- Carries a motor coil over the plain end of one steel tooth and keeps it off the steel.
- Datum: x from the motor axis along the tooth's middle, z = 0 on the steel's end face.
- Steel: tooth 5.5 mm wide, yoke from x = 43.3. Two 1.2 mm holes, 4 mm deep, at x = 36.7 and 42.
- Slot liners: 0.18 mm thick on both flanks, standing up to 1.0 mm above the steel.
- Coil: 1.0 mm copper, 1.06 mm over its enamel. Seven turns lie side by side from x = 35.7 to 43.1, with layers of six and five nested on them.
- Load: wound at 45 N. The nested layers push each end turn outward with 37 N at each shoulder.
- Room: a resin cap between radii 34 and 45.1, 5 mm high. Resin must surround the part.
- 120 °C, higher for seconds.
- 54,000 a year.

Hot, thin and loaded by the wire, this part suits glass-filled PPS, injection moulded with 0.5° of draft.

The saddle is 1.3 mm high with shoulders of R1.2. A 1.0 mm wire bent over them stretches by 0.5 / 1.7 = 29 % on its outside, which soft copper takes.

Only the first layer touches the flanges, so they are 3.4 mm high and stop below the top of the coil. Each flange is two lugs, 1.9 mm wide and about 1.1 mm thick, with a 2.1 mm gap that fills with resin. One wide flange would leave a broad, thin skin of resin over it. I estimate 115 MPa at a lug's root against 160 MPa at break, to be proved in winding.

The feet are flush with the tooth for 1.0 mm, so the liners can lap them. Two six-sided pegs, 1.3 mm over the corners, crush into the holes and hold the part until the coil does.

The part in CadQuery (millimetres):

```python
"""Upper insulator."""

import cadquery as cq

SHEET = 0.5
STACK_UNDER = 0.2
TOOTH_W = 5.5
YOKE_X = 43.3  # flat back of the slot, for a yoke of 3 at the joints
PEG_HOLE_D = 1.2
PEGS = [(36.7, 0), (42, 0)]
WIRE_PITCH = 1.06
LANES = 7
LINER_T = 0.18
LINER_LAP = 0.8  # past the steel at both ends, along the insulators' feet
LINED_W, SADDLE_H, SADDLE_R = 5.9, 1.3, 1.2  # what the wire is wound over; it presses the liners' ends in over the shoulders
OUTER_LANE_X = 42.6
INNER_LANE_X = OUTER_LANE_X - (LANES - 1) * WIRE_PITCH
WINDOW_PLAY = 0.04  # at each flange
WINDOW = (INNER_LANE_X - WIRE_PITCH / 2 - WINDOW_PLAY, OUTER_LANE_X + WIRE_PITCH / 2 + WINDOW_PLAY)
FLANGE_R = 0.3
LUG_BACKS, LUG_SPAN, LUG_GAP, LUG_R = (34.6, 44.3), 5.9, 2.1, 0.9  # each upper flange is two stout lugs with resin between them, so that no wide, thin skin lies over it
UPPER_FLANGE_H = 3.4
FOOT_H = LINER_LAP + STACK_UNDER  # the flanges' ledges clear the liners' ends, on a short stack too
PEG_SHEETS, PEG_PRESS, PEG_LEAD = 3, 0.1, 0.2  # six-sided pegs, whose corners crush in the round holes; then the coil holds the insulator
PEG_L = PEG_SHEETS * SHEET
MOULD_DRAFT = 0.5
FILM = 0.02


def saddle(bed_from):
    """The first layer's bed. Its shoulders run out into the tooth's flanks under the liners, and the flanges' root fillets follow them round."""
    start, length = bed_from - FLANGE_R, WINDOW[1] - bed_from + 2 * FLANGE_R
    bed = (
        cq.Workplane("YZ", origin=(start, 0, 0))
        .rect(LINED_W - 2 * LINER_T, 2 * SADDLE_H)
        .extrude(length)
        .edges("|X")
        .fillet(SADDLE_R)
    )
    for x in (start, WINDOW[1] + FILM):  # the flanges' roots
        root = (
            cq.Workplane("YZ", origin=(x, 0, 0))
            .rect(LINED_W + 2 * FLANGE_R, 2 * (SADDLE_H + 2 * FLANGE_R))
            .extrude(FLANGE_R - FILM)
        )
        bed = bed.union(root)
    root_edges = [edge for face in bed.faces().vals() for wire in face.innerWires() for edge in wire.Edges()]
    bed = bed.newObject(root_edges).fillet(FLANGE_R)
    return bed.intersect(
        cq.Workplane(origin=(start, 0, 0)).box(length, TOOTH_W, 2 * SADDLE_H, centered=(False, True, False))
    )


def coil_former(height, inner_face, bed_from, backs, width):
    """Saddle, both flanges on their feet, and two pegs of an insulator, which stands on the stack's end face at z = 0.
    The feet are flush with tooth and yoke, so that the liners lap them; the flanges stand out over the liners' ends."""
    former = saddle(bed_from)
    for x0, x1, foot_w in (
        (backs[0], bed_from, TOOTH_W),
        (WINDOW[1], YOKE_X, TOOTH_W),
        (YOKE_X, backs[1], width),
    ):
        former = former.union(
            cq.Workplane(origin=(x0, 0, 0)).box(x1 - x0, foot_w, FOOT_H, centered=(False, True, False))
        )
    for back, face in zip(backs, (inner_face, WINDOW[1])):
        flange = (
            cq.Workplane(origin=((back + face) / 2, 0, FOOT_H))
            .rect(abs(back - face), width)
            .extrude(height - FOOT_H, taper=MOULD_DRAFT)
        )
        former = former.union(flange)
    pegs = cq.Workplane().pushPoints(PEGS).polygon(6, PEG_HOLE_D + PEG_PRESS).extrude(-PEG_L)
    return former.union(pegs).faces("<Z").edges().chamfer(PEG_LEAD)


def make_upper_insulator():
    """Only the first layer bears on its lugs, with 37 N each at their roots."""
    former = coil_former(UPPER_FLANGE_H, WINDOW[0], WINDOW[0], LUG_BACKS, LUG_SPAN)
    gaps = (
        cq.Workplane()
        .pushPoints([(back, 0) for back in LUG_BACKS])
        .rect(2 * (LUG_BACKS[1] - WINDOW[1] + FLANGE_R), LUG_GAP)
        .extrude(UPPER_FLANGE_H, taper=-MOULD_DRAFT)
    )
    outline = (  # the four outer corners are rounded
        cq.Workplane(origin=(sum(LUG_BACKS) / 2, 0, -PEG_L))
        .rect(LUG_BACKS[1] - LUG_BACKS[0] + 2 * FILM, LUG_SPAN + 2 * FILM)
        .extrude(PEG_L + UPPER_FLANGE_H)
        .edges("|Z")
        .fillet(LUG_R)
    )
    return former.cut(gaps).intersect(outline)


result = make_upper_insulator()
```
